Each side of a robot's torso is closed by a wall that carries the servo swinging the arm. From that servo's shaft, which points outward, the case face has a 12 mm collar 1.25 mm high and three screw holes: two 20 mm below and 7.3 mm to either side, one 27.3 mm below on the centre line. The arm's horn, 20 mm across, turns 2.25 mm outside the case face. Front and rear frames offer M2 threads 14.5 mm ahead and behind, at 8 mm above and 22 mm below the shaft. A chest cover has its threads 14.5 mm ahead, 2 and 12 mm below. The servo stalls at 1.78 N m, and its horn alone carries the 0.19 kg arm. With two in a robot, 2,000 are made yearly.

All the threads lie in the neighbours, so a flat laser-cut blank does the job. The horn sets the thickness: 1.5 mm aluminium 5052-H32 leaves 0.75 mm under the turning disc, where 2 mm would leave only 0.25 mm.

A 13 mm hole clears the collar. Stall torque goes through the three servo screws. Sharing it by their distance from their common centre, the upper two take about 96 N each, which presses on the hole's edge with 96 / (2 × 1.5) = 32 MPa.

The plate is 38 mm wide and symmetrical, with the chest cover's holes repeated at the rear. One blank therefore fits the left and the right side, and a school needs only one spare. A lug with a 22 × 8.5 mm slot rises above the torso, and there is one spare hole below it.

The model, in CadQuery:

```python
"""Shoulder plate. Side wall that carries a shoulder pitch servo, with the slotted lug on top.
Drawn flat, with x fore and aft and y up. Heights count from the robot's hip roll axes, so the servo's shaft is at y = 74 (SHOULDER_Z)."""

import cadquery as cq

SHEET = 1.5
M2_CLEAR = 2.2
SERVO_TAIL = 30
GRID_AT, GRID = 20, 7.3
HORN_SIDE_HOLES = [(GRID_AT, GRID), (GRID_AT, -GRID), (GRID_AT + GRID, 0)]
COLLAR_HOLE = 13
SHOULDER_Z = 74
ARMPIT_Z = SHOULDER_Z - SERVO_TAIL
TAB_HOLE_Y = 14.5
TAB_HOLE_Z = (52, 82)
SHOULDER_HALF, LUG_HALF, LUG_TOP, LUG_SLOT, LUG_SLOT_Z, LUG_SPARE_Z = 19, 17, 104.5, (22, 8.5), 97.3, 86.4
COVER_TOP = 90.5
CHEST_HOLE_Z = (62, 72)


def both_sides(*corners):
    """An outline that is symmetric about x = 0, from the corners of its +x half."""
    points = [*corners, *[(-x, y) for x, y in reversed(corners)]]
    return cq.Wire.makePolygon([cq.Vector(x, y, 0) for x, y in points], close=True)


def mirrored(*places):
    return [(side * x, y) for x, y in places for side in (1, -1)]


lug_corners = cq.selectors.BoxSelector((-LUG_HALF - 1, LUG_TOP - 5, -1), (LUG_HALF + 1, LUG_TOP + 1, 1))
outline = (
    cq.Sketch()
    .face(both_sides((SHOULDER_HALF, ARMPIT_Z), (SHOULDER_HALF, COVER_TOP - 2), (LUG_HALF, COVER_TOP), (LUG_HALF, LUG_TOP - 4), (LUG_HALF - 4, LUG_TOP)))
    .vertices("<Y").fillet(2)
    .reset()
    .vertices(lug_corners).fillet(3)
    .reset()
)
slot = cq.Sketch().push([(0, LUG_SLOT_Z)]).rect(*LUG_SLOT).reset().vertices().fillet(3).reset()

plate = (
    cq.Workplane("XY")
    .placeSketch(outline).extrude(SHEET)
    .faces(">Z").workplane(origin=(0, 0, 0))
    .placeSketch(slot).cutThruAll()
    .pushPoints([(0, SHOULDER_Z)]).hole(COLLAR_HOLE)
    .pushPoints([(y, SHOULDER_Z - x) for x, y in HORN_SIDE_HOLES] + [(0, LUG_SPARE_Z)]).hole(M2_CLEAR)
    .pushPoints(mirrored(*[(TAB_HOLE_Y, z) for z in TAB_HOLE_Z + CHEST_HOLE_Z])).hole(M2_CLEAR)
)

result = plate
```
